A robot's hollow base stands flat on a table and needs its underside closed against dust and splashes, on 600 robots a year. Measured from the shoulder axis, x rearward, the opening is 112 mm wide and runs from x −52 to 121; the rim round it lies 4.5 mm above the table, carries a gasket 1.2 mm thick when squeezed, and has M3 threads at (−49, ±41), (30, ±64) and (115, ±64), while table bolts keep everything within y ±72 and the base ends at x −61 and 132. The lid also carries a circuit board on four M3 standoffs at x 51 and 113, y ±21, and a small battery clip stuck on beside it.

Between table and squeezed gasket there are 3.3 mm. A 3 mm steel sheet leaves 0.3 mm, so the lid never lifts the base off the table. It is flat, so laser cutting makes it without tooling, and zinc plating protects it.

The outline is 187 × 138 mm, round at the front like the base. It overlaps the opening by 13 mm at the sides, 6 mm in front and 8 mm behind, which gives the gasket its land and keeps the screws outside the opening. Nothing may stand out below, so the six M3 screws are countersunk to 6.9 mm; the cone takes 1.75 mm of the 3 mm. The board's standoffs are pressed into four 4.2 mm holes. The battery clip is glued and needs no hole.

CAD program (CadQuery, mm):

```python
"""Base lid."""

import math
import cadquery as cq

CLEAR = {3: 3.4, 4: 4.5, 5: 5.5, 6: 6.6, 8: 9}
STANDOFF_HOLE = 4.2
SINK_D = 6.9


def polar(radius, degrees, x=0):
    return x + radius * math.cos(math.radians(degrees)), radius * math.sin(math.radians(degrees))


def both_sides(*points):
    return [(x, side * y) for x, y in points for side in (1, -1)]


LID_HALF = 69
LID_FRONT = -58
LID_REAR = 129
LID_T = 3
LID_CORNER = 8
LID_SCREW_HALF = 64  # the screws go up into the middle of the wall
LID_HOLES = both_sides(polar(LID_SCREW_HALF, 140), (30, LID_SCREW_HALF), (115, LID_SCREW_HALF))
BOARD_X = 82
BOARD_HOLES = both_sides((-31, 21), (31, 21))


def base_plan(radius, front, rear):
    """Round in front, with a flat, and square behind."""
    flat_half = math.sqrt(radius**2 - front**2)
    return (
        cq.Workplane("XY")
        .moveTo(front, flat_half)
        .threePointArc(polar(radius, 120), (0, radius))
        .lineTo(rear, radius)
        .lineTo(rear, -radius)
        .lineTo(0, -radius)
        .threePointArc(polar(radius, -120), (front, -flat_half))
        .close()
    )


lid = (
    base_plan(LID_HALF, LID_FRONT, LID_REAR)
    .extrude(LID_T)
    .edges("|Z")
    .edges("<X or >X")
    .fillet(LID_CORNER)
)
lid = (
    lid.faces(">Z")
    .workplane(origin=(0, 0, 0))
    .pushPoints([(BOARD_X + x, y) for x, y in BOARD_HOLES])
    .hole(STANDOFF_HOLE)
)
lid = (
    lid.faces("<Z")
    .workplane(origin=(0, 0, 0))
    .pushPoints(LID_HOLES)
    .cskHole(CLEAR[3], SINK_D, 90)
)

result = lid
```
